- Brings the light of a small lamp to a panel's face, and lets a handset's infrared signal in to a receiver.
- Datum: top of the circuit board at height 0, lamp hole at (0, 0).
- Panel above: 2 thick, gently arched, its face to a radius of 340 along x with the crest at x = -50, and of 140 along y with the crest at y = 0; near the lamp its underside is at 7.8 and its face at 9.8. Holes: 2.6 at (0, 0), 5.2 at (0, -8.5).
- Lamp: on the board under the first hole, less than 2 high. The receiver is under the second.
- A connector on the board begins at y = 7.6; keep clear of it.
- The board is screwed up against bosses under the panel. Nothing may rattle, fall out or be pushed in by a finger.
- Splashes outside. 50,000 a year.

Two separate lenses would mean two tiny parts to glue. I join them under the panel by a bridge 3 wide and 1.3 thick, moulded in clear polycarbonate, which passes both visible light and near infrared and is tough enough for thin stems.

The lenses are 2.4 and 5 across, with 0.1 of clearance all round, and stand 0.1 proud of the face. Round each, the bridge widens by 1 mm or more, so neither can come out through its hole.

Below the lamp lens a stem runs down to 2 above the board and leads the light up from the lamp. The eye needs no stem, since the receiver looks through the open room below it.

Two 2 mm feet, at y = 4.2 and -15.5, stand on the board and stop a finger's push. Panel and board trap the part between them, so it needs no screw.

Left dry, the 0.1 gaps round the lenses would let splashes creep through to the board. The part also has neither play nor squeeze between panel and board, so one moulded 0.05 short would rattle. I therefore have a bead of neutral-cure alkoxy silicone (the oxime kind can crack polycarbonate) about 1 mm wide laid all round the bridge's edge against the panel's underside: it keeps the water out and holds the part still. It goes on with the window in its holes, before the board is screwed up, and ends 0.9 short of the connector.

The part in build123d (millimetres):

```python
"""Lamp window. Here the lamp's hole is at (50, 0) and the circuit board's top at height 71.5, which is COVER_Z + COVER_T."""

import functools
import math
from build123d import *

HALF_W = 63
CROWN_Z = 85
SKIN = 2
DRAFT = 0.7
CROWN_R, CROSS_R = 340, 140  # the arch along and across
LAMP, LAMP_D = (50, 0), 2.4
IR_EYE, IR_EYE_D, WINDOW_FEET = (50, -8.5), 5, [(50, 4.2), (50, -15.5)]
COVER_Z = 69.9
COVER_T = 1.6
FOOT = (Align.CENTER, Align.CENTER, Align.MIN)
CUT, CLIP = Mode.SUBTRACT, Mode.INTERSECT


def tan(degrees):
    return math.tan(math.radians(degrees))


def posts(places, d, root, end, mode=Mode.ADD):
    """Drafted round posts, or cored holes, that are d across at their end."""
    radii = d / 2 + abs(end - root) * tan(DRAFT), d / 2
    with Locations(*[(x, y, min(root, end)) for x, y in places]):
        Cone(*(radii if end > root else radii[::-1]), abs(end - root), align=FOOT, mode=mode)


def rounds(places, d, z0, z1, mode=Mode.ADD):
    """Straight pins or holes."""
    with Locations(*[(x, y, z0) for x, y in places]):
        Cylinder(d / 2, z1 - z0, align=FOOT, mode=mode)


def strips(lines, width):
    """A sketch of round-ended strips, each between two points."""
    with BuildSketch() as plan:
        for (x0, y0), (x1, y1) in lines:
            with Locations(((x0 + x1) / 2, (y0 + y1) / 2)):
                SlotCenterToCenter(math.hypot(x1 - x0, y1 - y0), width, rotation=math.degrees(math.atan2(y1 - y0, x1 - x0)))
    return plan.sketch


def crown_z(x, y=0, depth=0):
    """Height of the arched top, or of a surface so deep under it."""
    reach = CROWN_R - CROSS_R + math.sqrt((CROSS_R - depth) ** 2 - y * y)
    return CROWN_Z - CROWN_R + math.sqrt(reach ** 2 - x * x)


@functools.cache
def crown(depth):
    """All that lies under the arched top, lowered by depth."""
    pivot, half, foot = CROWN_Z - CROWN_R, HALF_W + 10 + depth, 20 + depth
    edge, rise = crown_z(0, half, depth) - pivot, math.sqrt((CROSS_R - depth) ** 2 - half ** 2)
    with BuildPart() as arch:
        with BuildSketch(Plane((0, 0, pivot), x_dir=(0, 1, 0), z_dir=(1, 0, tan(30 + depth / 4)))):
            with BuildLine():
                Bezier((-half, edge), (0, edge + half ** 2 / rise), (half, edge), weights=[1, rise / (CROSS_R - depth), 1])  # an arc of a circle
                Polyline((half, edge), (half, -pivot - foot), (-half, -pivot - foot), (-half, edge))
            make_face()
        revolve(axis=Axis((0, 0, pivot), (0, 1, 0)), revolution_arc=60 + depth / 2)
    return arch.part


with BuildPart() as bridge:  # a bead of silicone all round its edge seals it to the panel
    extrude(strips([WINDOW_FEET], 3), CROWN_Z)
    rounds([IR_EYE], IR_EYE_D + 2.4, 0, CROWN_Z)
    rounds([LAMP], LAMP_D + 2, 0, CROWN_Z)
    add(crown(SKIN), mode=CLIP)
with BuildPart() as window:
    rounds([LAMP], LAMP_D, COVER_Z, CROWN_Z)
    rounds([IR_EYE], IR_EYE_D, COVER_Z, CROWN_Z)
    add(crown(-0.1), mode=CLIP)
    add(bridge.part)
    add(crown(SKIN + 1.3), mode=CUT)
    for foot in WINDOW_FEET:  # they stand on the cover board
        posts([foot], 2, crown_z(*foot, SKIN + 0.6), COVER_Z + COVER_T)
    posts([LAMP], LAMP_D - 0.2, crown_z(*LAMP, SKIN + 0.5), COVER_Z + COVER_T + 2)

result = window.part
```
